Design one bracket that anchors the cable harness inside a robot arm at three places, next to joints that twist it.

At each place the harness runs square to a flat seat with two M4 threads, 13 mm apart. Measured from the harness's axis to the line through both threads:

- two places: harness 34 mm in diameter, threads 39 mm away;
- one place: harness 26 mm in diameter, threads 24 mm away.

The harness is held by a standard cable tie 4.8 mm wide, 30 to 40 mm above the seat. The tie must not slide along the bracket. Beyond it the harness twists up to 170° each way over 1 m at the first two places, and about 93° each way over 0.36 m at the third. The harness must lie against the bracket without being cut. The space is dry and flushed with clean air. The robots are built at 300 a year, so 900 brackets are needed.

With the harness lying against an upright tongue, the threads are 39 − 17 = 22 mm from the tongue's face at two places and 24 − 13 = 11 mm at the third. Two parallel slots with end centres at 11 and 22 mm cover both, so one bracket serves all three. The slots are 4.5 mm wide for M4.

The shape is an L of 1.9 mm 5052-H32 sheet, laser-cut and bent once. This alloy takes the 2 mm inside radius. The foot is 28 mm long, which leaves 3.75 mm of metal beyond the slots. At the inner position the 7 mm screw head still clears the bend by 3.6 mm.

The tongue is 26 mm wide and 44 mm high. A notch 3 mm deep and 5.8 mm high in each edge, centred 36 mm above the seat, keeps the tie from sliding. Tumbling takes the burrs off before cables touch it.

CAD program (build123d, mm):

```python
"""Cable clamp bracket.

The seat is z = 0. The harness lies against the tongue's outer face, x = 0, and the foot runs away from it along +x.
"""

import math
from build123d import *

THIN = 1.9
CLEARANCE = {3: 3.4, 4: 4.5, 5: 5.5, 6: 6.6, 8: 9, 10: 11, 12: 13.5}
CLAMP_WIDTH, CLAMP_FOOT, CLAMP_TONGUE, CLAMP_BEND, CLAMP_SLOT, CLAMP_SCREWS = 26, 28, 44, 2, (11, 22), 13
TIE_Z = 36
TIE_WIDTH = 4.8
TIE_NOTCH = 3


def side(y, x=0, z=0):
    """Plane with (x, z) that looks toward -y."""
    return Plane((x, y, z), (1, 0, 0), (0, -1, 0))


def polar(radius, angle):
    return radius * math.cos(math.radians(angle)), radius * math.sin(math.radians(angle))


def ring(circle, count, start=0):
    return [polar(circle / 2, start + 360 * k / count) for k in range(count)]


Z = Vector(0, 0, 1)
CUT = Mode.SUBTRACT


def outline(plane, points, inset=0):
    """Sketch of a polygon with rounded corners, its sides moved in by inset."""
    tips = [Vector(p[0], p[1]) for p in points]
    sense = math.copysign(1, sum(a.cross(b).Z for a, b in zip(tips, tips[1:] + tips[:1])))
    bends = []
    for before, tip, after, point in zip(tips[-1:] + tips, tips, tips[1:] + tips[:1], points):
        u, v = (tip - before).normalized(), (after - tip).normalized()
        angle = math.atan2(u.cross(v).Z, u.dot(v)) * sense
        tip += Z.cross(u + v) * (sense * inset / (1 + u.dot(v)))
        if len(point) == 2:
            bends.append([tip])
            continue
        radius = max(point[2] - inset * math.copysign(1, angle), min(point[2], 3))
        run, rise = radius * math.tan(abs(angle) / 2), radius / math.cos(angle / 2) - radius
        bends.append([tip - u * run, tip + (v - u).normalized() * rise, tip + v * run])
    edges = []
    for bend, following in zip(bends, bends[1:] + bends[:1]):
        if len(bend) == 3:
            edges.append(Edge.make_three_point_arc(*bend))
        edges.append(Edge.make_line(bend[-1], following[0]))
    with BuildSketch(plane) as sketch:
        add(Face(Wire(edges)))
    return sketch.sketch


def prism(plane, points, length, inset=0, mode=Mode.ADD):
    extrude(outline(plane, points, inset), length, dir=plane.z_dir, mode=mode)


def clamp_slots():
    with BuildSketch() as slots:
        with Locations(*[(sum(CLAMP_SLOT) / 2, y) for x, y in ring(CLAMP_SCREWS, 2, 90)]):
            SlotCenterToCenter(CLAMP_SLOT[1] - CLAMP_SLOT[0], CLEARANCE[4])
    return slots.sketch


section = [(0, 0, CLAMP_BEND + THIN), (CLAMP_FOOT, 0), (CLAMP_FOOT, THIN), (THIN, THIN, CLAMP_BEND), (THIN, CLAMP_TONGUE), (0, CLAMP_TONGUE)]
with BuildPart() as bracket:
    prism(side(CLAMP_WIDTH / 2), section, CLAMP_WIDTH)
    extrude(clamp_slots(), THIN, mode=CUT)
    with Locations(*[(0, way * CLAMP_WIDTH / 2, TIE_Z) for way in (1, -1)]):
        Box(4 * THIN, 2 * TIE_NOTCH, TIE_WIDTH + 1, mode=CUT)

result = bracket.part
```
